- One of two side plates that join a carrier tube to the nose of a telescopic boom's inner section, below it.
- Datum: axis of a 20 mm cross pin in the carrier tube, which holds the telescope cylinder.
- The carrier tube is 76.2 mm wide and 63.5 mm high, centred on the pin, and ends 45 mm ahead of it.
- The inner boom is as wide, 127 mm high, centred 120 mm below the pin, and ends 100 mm ahead at a cross plate whose top is 48 mm below the pin.
- The outer boom's mouth, wider than the plates' spacing, comes up to 40 mm behind the pin.
- Loads on the pair: 22.6 kN forward at the pin, and 13.8 kN forward on the carrier tube, 113 mm above and 580 mm behind the pin, up to 3.6° upward; or 13.8 kN rearward at the pin, and 22.6 kN rearward at that same place on the tube, up to 3.6° downward.
- 80 a year, outdoors.

Both tubes are equally wide, so a flat plate on each side can lap them both, and one laser-cut shape in S355 serves left and right. I use 7.94 mm.

The plate starts 35 mm behind the pin, which leaves 5 mm to the outer boom's mouth. Its front edge meets the cross plate 100 mm ahead and then slopes back to the top of the carrier tube. A notch with rounded corners enters from the rear between the two tubes.

In the gap between the tubes the plates alone carry the load, and there each measures about 82 mm fore and aft. With both cylinders at their limit the rearward loads are the worse, and bend the pair there by about 5.1 kN m. Two sections of 82 x 7.94 mm have a modulus of 17.8 cm³, so the stress is near 285 MPa against a yield of 355.

The 20 mm hole shares the pin's load with the tube wall. A 26 mm hole lower down takes a plug weld, which ties the middle of the plate to the inner boom as well as its edges.

The model, in build123d:

```python
"""Hump plate.

x runs forward and y up, from an origin 1580 mm behind the pin's axis and 288 mm below it; z runs through the thickness.
"""

import math
from build123d import *

T8 = 7.94
SMALL_PIN = 20
BOOM_Z = 168
INNER_END = 1680
TELE_Z = 288
TELE_NOSE_X = 1580
HUMP = [(1545, 150, 8), (INNER_END, 150), (INNER_END, 240, 40), (1635, 318, 60), (1545, 318, 8), (1545, 260, 4), (1592, 260, 14), (1592, 228, 14), (1545, 228, 4)]


def chain(corners, closed):
    """Lines and tangent arcs through the corners."""
    points, edges, stops = [Vector(*c[:2]) for c in corners], [], []
    for k, (corner, here) in enumerate(zip(corners, points)):
        if len(corner) == 2:
            stops.append((here, None, here))
            continue
        back, ahead = (points[k - 1] - here).normalized(), (points[(k + 1) % len(points)] - here).normalized()
        half = math.radians(back.get_angle(ahead)) / 2
        reach, crown = corner[2] / math.tan(half), corner[2] / math.sin(half) - corner[2]
        stops.append((here + back * reach, here + (back + ahead).normalized() * crown, here + ahead * reach))
    for k, (start, middle, end) in enumerate(stops):
        if middle is not None:
            edges.append(Edge.make_three_point_arc(start, middle, end))
        if closed or k + 1 < len(stops):
            edges.append(Edge.make_line(end, stops[(k + 1) % len(stops)][0]))
    return Wire(edges)


def outline(corners):
    turning = sum(a[0] * b[1] - a[1] * b[0] for a, b in zip(corners, [*corners[1:], corners[0]]))
    return Face(chain(corners if turning > 0 else corners[::-1], True))


def holes(d, *centres):
    with Locations(*centres):
        Circle(d / 2, mode=Mode.SUBTRACT)


with BuildPart() as p:
    with BuildSketch():
        add(outline(HUMP))
        holes(SMALL_PIN, (TELE_NOSE_X, TELE_Z))
        holes(26, (INNER_END - 42, BOOM_Z + 10))  # plug weld
    extrude(amount=T8)

result = p.part
```
